- Axle for two ball bearings that guide a small carriage along a beam.
- Bearings: 608, bore 8 mm, 7 wide, centred 17.5 mm to either side of the pin's middle. They go in first, and the pin is then pushed through both by hand or with light taps.
- Seat: a plastic lug 53 mm wide. In two places the hole is reamed to 7.9 mm and must hold the pin by itself. In the other two it is an 8.4 mm wide slot, open at the top, where an M3 set screw presses on the pin's middle from the side and has to keep it from sliding out.
- The same pin serves both places.
- Load: about 5 N across, plus the set screw's push.
- Salt air and sand.
- Four a year.

One diameter has to slip through a bearing and still grip in plastic. At 7.97 mm the pin has 0.03 mm of clearance in the 8 mm bores and 0.07 mm of interference in the 7.9 mm holes.

At mid-length a waist, 6 mm across and 4 mm long, takes the tip of the 3 mm set screw. The screw then keeps the pin from sliding out as well as pushing it, and the waist does no harm in the reamed holes. Stress is no concern: 5 N over this span bends the waist with about 2 N/mm², and a set screw that pushes with 100 N adds about 41 N/mm², while 303 bears at least 190 N/mm² before it yields.

The pin is 50 mm long, so it stays inside the 53 mm lug. Both ends have 0.8 mm chamfers to find the bearings. It is turned from stainless 303, which cuts cleanly and resists rust better than plain steel. A small centre in one end lets the tailstock support it, so that both bearing seats are cut in one set-up. It is a 60° cone, 3.35 mm across at the mouth, over a 1.6 mm pilot hole, and at least 2.9 mm deep in all, which is as far as the point of a sharp centre reaches. A plain 90° cone would be 30° too wide: a 60° lathe centre would touch it with its point only.

CAD program (OpenSCAD, mm):

```openscad
// Guide pin. A slip fit in two 608 bearings. The tip of a set screw in its waist keeps it from sliding out

$fn = 96;

ROD_EDGE = 0.8;
BEARING_BORE = 8;
GUIDE_PIN_L = 50;
GUIDE_PIN_D = BEARING_BORE - 0.03;
WAIST_D = 6;
WAIST_L = 4;
CENTRE_D = 3.35;
CENTRE_PILOT_D = 1.6;
CENTRE_DEPTH = 2.9;  // with the pilot hole; the least that takes a sharp point, deeper does no harm
CENTRE_CONE_L = (CENTRE_D - CENTRE_PILOT_D) / 2 * sqrt(3);  // makes the cone 60 degrees wide
eps = 0.01;

module rod_section() {
    r = GUIDE_PIN_D / 2;
    polygon([
        [0, 0],
        [r - ROD_EDGE, 0],
        [r, ROD_EDGE],
        [r, GUIDE_PIN_L - ROD_EDGE],
        [r - ROD_EDGE, GUIDE_PIN_L],
        [0, GUIDE_PIN_L]
    ]);
}

// 60 degree centre for the lathe's tailstock; the pilot hole takes its point
module centre_section() {
    polygon([
        [-eps, -CENTRE_DEPTH],
        [CENTRE_PILOT_D / 2, -CENTRE_DEPTH],
        [CENTRE_PILOT_D / 2, -CENTRE_CONE_L],
        [CENTRE_D / 2 + eps / sqrt(3), eps],
        [-eps, eps]
    ]);
}

rotate_extrude()
    difference() {
        rod_section();
        translate([WAIST_D / 2, (GUIDE_PIN_L - WAIST_L) / 2])
            square([GUIDE_PIN_D, WAIST_L]);
        translate([0, GUIDE_PIN_L])
            centre_section();
    }
```
